Design the drive wheel of a robotic lawn mower, without its tyre. Measure along the axle from the end of the gearbox shaft, outward positive.

- Shaft: hexagon, 10 mm across flats, from -29 to 0, with an M6 thread in its end. The gearbox nose is at -32.
- Tyre: soft plastic, moulded onto your wheel from -23 to +27. It fills the room outside a diameter of about 227 mm.
- Hub cap: a round cap whose foot reaches in to +3. It snaps in by a bead 93.4 mm across at +10.4 to +11, with a 45 degree flank on its outer side. The cap must come off again.

The wheel carries 70 N and turns at 38 rpm. The gearbox gives 6 N m steadily and 15 N m at its peak. It works in wet grass, mud and sun. We need 40,000 a year, and side slides in the mould cost money.

Torque enters through the hexagon, so that decides the hub. Its socket uses all 29 mm of the shaft. At 15 N m the flats press with about 2 × 15,000 / (5.8² × 29) = 31 MPa, which glass-filled polypropylene bears. It also takes up no water, and one moulding replaces a hub, disc and rim.

A 3 mm web closes the socket, and a screw through its 6.6 mm hole clamps it to the shaft's end. Five hollow spokes stiffen the web in front, and five ribs run behind it from hub to rim.

The rim is highest in the middle and falls by 0.5 mm toward each edge. The mould parts at that crown, and both halves draw off without a slide.

Five small hooks hold the cap's bead. Each has a window through the web beneath it, so a core from behind forms the hook's underside.

The part in CadQuery (millimetres):

```python
"""Wheel."""

import math
import cadquery as cq

WALL = 3
DRAFT = 1
COVE = WALL / 2
BOSS_ROOT = 1
ROOT = 0.8
RIM_R = 110
TYRE_W = 50
WHEEL_Y = 202
SPOKES = 5
WEB_Z = 26
SPOKE_Z = 45
CAP_R = 46
CAP_FOOT_Z = 32
HEX_AF = 10
SHAFT_END = 225
LIP_COVE = 1.2


def tan(degrees):
    return math.tan(math.radians(degrees))


def polar(r, degrees):
    return r * math.cos(math.radians(degrees)), r * math.sin(math.radians(degrees))


def across(profile, half_width=300):
    """A side view (x, z) drawn through the whole width."""
    return cq.Workplane("XZ", origin=(0, half_width, 0)).polyline(profile).close().extrude(2 * half_width).val()


def rib(x0, x1, root, tip, thickness=2):
    """A drafted rib along x from x0 to x1, of that thickness at its root."""
    length, high, way = x1 - x0, abs(tip - root), math.copysign(1, tip - root)
    lean = high * tan(0.6)
    wedge = cq.Solid.makeWedge(length, high, thickness, lean, lean, length - lean, thickness - lean)
    return wedge.moved(cq.Location((x0, way * thickness / 2, root), (1, 0, 0), way * 90))


def around(solid, start=0):
    """A copy of the solid for each spoke, the first one turned to the start angle."""
    turns = [cq.Location((0, 0, 0), (0, 0, 1), start + i * 360 / SPOKES) for i in range(SPOKES)]
    return cq.Workplane().newObject([solid.moved(turn) for turn in turns])


def corners(shape, edges):
    """Those of a solid's edges that are sharp, each with the difference of its two faces' normals."""
    normals = {edge.hashCode(): [] for edge in edges if edge.Length() > 1e-3}
    for face in shape.Faces():
        for edge in face.Edges():
            if edge.hashCode() in normals:
                normals[edge.hashCode()].append(face.normalAt(edge.positionAt(0.5)).normalized())
    met = [(edge, normals.get(edge.hashCode(), [])) for edge in edges]
    return [(edge, n[0] - n[1]) for edge, n in met if len(n) == 2 and n[0].dot(n[1]) < 0.9]


def softened(solid, radius, sharp):
    """The solid with all its outside corners rounded, but for those at this height."""
    edges = [edge for edge in solid.Edges() if abs(edge.Center().z - sharp) > 1e-3]
    # A small step along the difference of the normals leaves the solid only at an outside corner
    outside = [edge for edge, step in corners(solid, edges) if not solid.isInside(edge.positionAt(0.5) + step * 0.01)]
    return solid.fillet(radius, outside)


def add_rounded(body, features, radius, below=math.inf):
    """Adds features to a moulding, and rounds the inside corners that this makes below a height."""
    old = [*body.val().Edges(), *features.edges().vals()]
    body = body.union(features)
    new = cq.Compound.makeCompound(body.val().Edges()).cut(*old).Edges()
    inside = [edge for edge, _ in corners(body.val(), new) if edge.positionAt(0.5).z < below]
    return body.newObject(inside).fillet(radius)


def sector(r0, r1, half_angle, inset, corner, z):
    """A spoke's outline between two radii, with flanks inset from half_angle and cut outer corners."""
    def at(r, side, back=0):
        return cq.Vector(*polar(r, side * (half_angle - math.degrees(math.asin((inset + back) / r)))), z)

    return cq.Wire.assembleEdges([
        cq.Edge.makeLine(at(r0, -1), at(r1 - corner, -1)),
        cq.Edge.makeLine(at(r1 - corner, -1), at(r1, -1, corner)),
        cq.Edge.makeThreePointArc(at(r1, -1, corner), cq.Vector(r1, 0, z), at(r1, 1, corner)),
        cq.Edge.makeLine(at(r1, 1, corner), at(r1 - corner, 1)),
        cq.Edge.makeLine(at(r1 - corner, 1), at(r0, 1)),
        cq.Edge.makeThreePointArc(at(r0, 1), cq.Vector(r0, 0, z), at(r0, -1)),
    ])


def loft(*sections):
    return cq.Solid.makeLoft([sector(*s) for s in sections], True)


def rim_profile():
    """The outside of the wheel's rim, crowned for draft, as (r, z)."""
    return [(RIM_R + 3.2, 3), (RIM_R + 3.7, TYRE_W / 2), (RIM_R + 3.2, TYRE_W - 3)]


def make_wheel():
    """Axis z; z = 0 is the tyre's inner side."""
    hub_r, back, seat = CAP_R + 5, WEB_Z - WALL, SHAFT_END - WHEEL_Y
    valley = 180 / SPOKES

    spoke = loft((49, 105, 34, 0, 3, WEB_Z - 1), (49, 103, 26.8, 0, 3, SPOKE_Z - 4), (49, 96, 25, 0, 3, SPOKE_Z))
    pocket = softened(loft((44, 79, 25, 13, 6, SPOKE_Z - 12), (44, 90, 25, 6, 8, SPOKE_Z + 1)), COVE, SPOKE_Z + 1)
    hollow = loft((50.2, 102.8, 35.3, 3.2, 2, back - 1), (50.5, 100, 27.8, 2.9, 2, SPOKE_Z - 6), (50.6, 94.5, 26.3, 2.8, 2, SPOKE_Z - WALL))
    hollow = hollow.cut(loft((47, 80.6, 25, 11, 6, SPOKE_Z - 15), (47, 91.4, 25, 4.6, 8, SPOKE_Z - 2))).clean()
    hollow = softened(hollow, COVE, back - 1)

    points = [
        (3.3, back), (RIM_R - 0.2, back), (RIM_R + 0.2, 3), *rim_profile(), (RIM_R + 0.2, TYRE_W - 3),
        (RIM_R - 1.5, TYRE_W - 6), (RIM_R - 1.8, WEB_Z), (hub_r + 0.6, WEB_Z), (hub_r + 0.2, SPOKE_Z + 0.5),
        (hub_r - 3.4, SPOKE_Z + 0.5), (hub_r - 3.8, WEB_Z), (3.3, WEB_Z),
    ]
    half = cq.Face.makeFromWires(cq.Wire.makePolygon([cq.Vector(r, 0, z) for r, z in points], close=True))
    half = half.fillet2D(LIP_COVE, [v for v in half.Vertices() if back - 1 < v.Z < WEB_Z + 1 and (v.X > RIM_R - 2 or CAP_R < v.X < hub_r)])
    wheel = cq.Workplane("XZ").newObject([half.outerWire()]).toPending().revolve(360, (0, 0, 0), (0, 1, 0))

    wheel = add_rounded(wheel, around(spoke.cut(pocket).clean()), BOSS_ROOT, below=SPOKE_Z - 1)
    wheel = wheel.cut(around(hollow))

    # A rib in each valley rises toward the rim
    gusset = rib(66, RIM_R - 0.8, WEB_Z - 1, WEB_Z + 10, 3.2).intersect(
        across([(68, WEB_Z - 1), (RIM_R, WEB_Z - 1), (RIM_R, WEB_Z + 9), (86, WEB_Z + 9)])
    ).clean()
    wheel = add_rounded(wheel, around(gusset, valley), ROOT)

    # Hub with the gearbox's hexagon, ribs, and hooks for the cap over their windows
    hub_h = back + 1 + 6
    hub = cq.Workplane(obj=cq.Solid.makeCone(17.5 / 2, 17.5 / 2 + hub_h * tan(DRAFT), hub_h, cq.Vector(0, 0, -6)))
    hub = hub.cut(cq.Workplane(origin=(0, 0, back)).circle(6.6 / 2).extrude(1))
    wheel = add_rounded(wheel, hub, COVE)
    wheel = add_rounded(wheel, around(rib(7, RIM_R + 1.5, back + 0.5, 8, 2.2), valley), ROOT)
    hex_corners = (HEX_AF + 0.1) / math.cos(math.radians(30))
    wheel = wheel.cut(cq.Workplane(origin=(0, 0, -6)).polygon(6, hex_corners).extrude(seat + 6))

    hook = across([(CAP_R + 2.4, CAP_FOOT_Z), (CAP_R + 0.1, CAP_FOOT_Z), (CAP_R + 0.1, CAP_FOOT_Z + 3.3), (CAP_R + 2.4, CAP_FOOT_Z + 7.5)], 3)
    drop = CAP_FOOT_Z + 2.8 - (back - 1)
    window = (
        cq.Workplane(origin=(CAP_R - 0.5, 0, CAP_FOOT_Z + 2.8))
        .rect(7, 8)
        .workplane(offset=-drop)
        .rect(7 + 2 * drop * tan(4), 8 + 2 * drop * tan(4))
        .loft(ruled=True)
        .val()
    )
    window = window.intersect(
        across([(CAP_R - 3.3, back - 2), (CAP_R + 1.8, back - 2), (CAP_R + 1.6, CAP_FOOT_Z + 1.2), (CAP_R - 3, CAP_FOOT_Z + 5.8)], 6)
    ).clean()
    return wheel.union(around(hook)).cut(around(window))


result = make_wheel()
```
